Two hulls of a vehicle roll against each other by 20° each way on a hollow spindle. Design the fixed housing for its bushes. Datum: outer face of the rear hull's 10 mm bulkhead, on the roll axis.

- Bulkhead: 140.5 mm hole; eight 17.5 mm holes on a 180 mm circle, for M16 screws put in from inside.
- Bushes: two, flanged, for a 100 mm spindle; 115 mm outside, 60 mm long including a 5 mm flange of 135 mm. The outer one has an 8 mm radial grease hole, 22 mm behind its flange.
- Outside, the spindle's yoke plate is 67 mm away. A V-ring on a 136 mm collar needs a running face out to 154 mm.
- Inside there are 280 mm of length, spindle nut included, and 250 mm of width.

Steering puts 3.3 kN m on the spindle, across its axis; towing adds 7 kN along it. Mud outside; regular greasing. 30 a year.

I spread the bushes as far as the room allows, with space left to take the spindle's nut off, since their distance turns the 3.3 kN m into load. In a 240 mm long housing their centres are 190 mm apart: 17 kN on each, or 2.9 MPa on the bronze.

It is turned from S355 hollow bar in two set-ups. Between the 115 mm seats the bore is 110 mm, which leaves a grease room. The 140 mm tube has a 12.5 mm wall at the seats. Beside the flange it sees 3.2 kN m over 147 cm³, or 22 MPa.

The flange is 220 mm wide and 20 mm thick, tapped M16 right through, and lies on the bulkhead's outer face. The worst screw takes about 10 kN, towing included. In front of the flange, a 160 mm nose gives the V-ring its running face.

Two M8 ports take grease nipples. One fills the room between the bushes. The other enters at the flange's rim, within reach from outside, and flushes the bush nearest the mud.

The model, in build123d:

```python
"""Roll housing. The origin lies on the roll axis in the nose's running face, 32 mm outside the bulkhead's outer face; +z points into the hull, +x up."""

import math
from build123d import *

HALF_BASE = 690  # steering axis to each axle
BULKHEAD_T = 10
HALF_WIDTH = 508
REAR_BELT = [(-508, 264), (-264, HALF_WIDTH), (172, HALF_WIDTH), (416, 264)]
BUSH_D = 115
BUSH_LONG = 60
ROLL_X, ROLL_LONG, ROLL_TUBE_D, ROLL_FLANGE, ROLL_PCD = 140, 240, 140, (220, 20), 180
ROLL_NOSE_D = 160
REAR_FACE = HALF_BASE + REAR_BELT[0][0] - BULKHEAD_T


def polar(r, degrees):
    return (r * math.cos(math.radians(degrees)), r * math.sin(math.radians(degrees)))


def bolt_circle(pcd, count, first=0):
    return [polar(pcd / 2, first + 360 * k / count) for k in range(count)]


def chamfered(profile):
    """The corners of a turned section: (r, z), or (r, z, chamfer)."""
    corners = []
    for before, here, after in zip([profile[-1], *profile], profile, [*profile[1:], profile[0]]):
        for other in (before, after)[:len(here) - 1]:
            step = here[2] / math.dist(here[:2], other[:2]) if len(here) > 2 else 0
            corners.append((here[0] + (other[0] - here[0]) * step, here[1] + (other[1] - here[1]) * step))
    return corners


def turned(profile):
    with BuildPart() as blank:
        with BuildSketch(Plane.XZ):
            Polygon(*chamfered(profile), align=None)
        revolve(axis=Axis.Z)
    return blank.part


def holes(d, spots, low, high, plane=Plane.XY):
    """Plain holes in the piece that is being built, between two heights above a plane."""
    with Locations(*[plane.location * Pos(x, y, (low + high) / 2) for x, y in spots]):
        Cylinder(d / 2, abs(high - low), mode=Mode.SUBTRACT)


ROLL_BOLTS = bolt_circle(ROLL_PCD, 8, 22.5)
ROLL_SEAT = REAR_FACE - ROLL_X
ROLL_HOUSING = [(BUSH_D / 2, 0, 1), (ROLL_NOSE_D / 2, 0, 1), (ROLL_NOSE_D / 2, ROLL_SEAT - ROLL_FLANGE[1]), (ROLL_FLANGE[0] / 2, ROLL_SEAT - ROLL_FLANGE[1], 1), (ROLL_FLANGE[0] / 2, ROLL_SEAT, 1), (ROLL_TUBE_D / 2, ROLL_SEAT),
                (ROLL_TUBE_D / 2, ROLL_LONG, 1), (BUSH_D / 2, ROLL_LONG, 1), (BUSH_D / 2, ROLL_LONG - BUSH_LONG), (55, ROLL_LONG - BUSH_LONG), (55, BUSH_LONG), (BUSH_D / 2, BUSH_LONG)]
GREASE_PORT = Plane((ROLL_TUBE_D / 2, 0, ROLL_LONG / 2), (0, 1, 0), (1, 0, 0))  # fills the room between the bushes
WAIST_GREASE_PORT = Plane((ROLL_FLANGE[0] / 2, 0, ROLL_SEAT - ROLL_FLANGE[1] / 2), (0, 1, 0), (1, 0, 0))  # reached from outside; it flushes the front bush

with BuildPart() as housing:
    add(turned(ROLL_HOUSING))
    holes(16, ROLL_BOLTS, ROLL_SEAT - ROLL_FLANGE[1], ROLL_SEAT)
    holes(8, [(0, 0)], -20, 1, GREASE_PORT)
    holes(8, [(0, 0)], -14, 1, WAIST_GREASE_PORT)
    holes(6.8, [(0, 0)], -ROLL_FLANGE[0] / 2, 0, WAIST_GREASE_PORT)

result = housing.part
```
